Two glass panels of 44 kg each meet through small metal lugs when one picks up the other at about 0.3 m/s, and each lug carries one of these parts to soften the knock, which must stay below 600 N. The lug's face is 7 mm square. Through its middle goes a 3.2 mm hole, 3 mm long, that opens behind into a bore 4.5 mm wide and 6 mm deep. The lugs run in a wet gutter 9.5 mm wide. The part is pushed in from the front, without tools or glue. 30,000 a year.

The lug limits the width, so the head is 7 mm across. Softness has to come from length, and it is 6 mm long with a rounded front edge. At 0.3 m/s the two panels, 22 kg of effective mass, bring 1 J to the two buffers that meet, 0.5 J to each. In EPDM of 80 Shore A, with a modulus of about 9 MPa, that squeezes each head to about half its length, where the rubber stiffens, and I estimate 450 to 500 N. At half its length the head has swollen to about 10 mm across, so it presses on the walls of the 9.5 mm gutter, which adds perhaps 50 N. Even 550 N is below 600 N, but with little to spare, and still to be tested.

The 3.2 mm stem is as long as its hole, 3 mm. Behind it a barb, 4.2 mm across and 1.8 mm long, opens out in the 4.5 mm bore and holds the buffer. Its tapered tip leads it through the hole.

The buffer is compression moulded with the parting line at the shoulder under the head, and the barb is pulled out of the mould by its own stretch.

The part in CadQuery (millimetres):

```python
"""Buffer."""

import cadquery as cq

BARB, BARB_L = 0.5, 1.8  # the barb's height above the stem, and its length
BUFFER_D, BUFFER_T, STEM_D, STEM_L = 7, 6, 3.2, 3  # 80 Shore A
head_d = BUFFER_D
head_h = BUFFER_T
stem_d = STEM_D
stem_l = STEM_L

head = cq.Workplane("XY").circle(head_d / 2).extrude(head_h).faces(">Z").edges().fillet(0.6)

# stem with its barb
stem = (
    cq.Workplane("XZ")
    .polyline(
        [
            (0, 0),
            (stem_d / 2, 0),
            (stem_d / 2, -stem_l),
            (stem_d / 2 + BARB, -stem_l),
            (stem_d / 2 - 0.3, -stem_l - BARB_L),
            (0, -stem_l - BARB_L),
        ]
    )
    .close()
    .revolve(360, (0, 0, 0), (0, 1, 0))
)

result = head.union(stem)
```
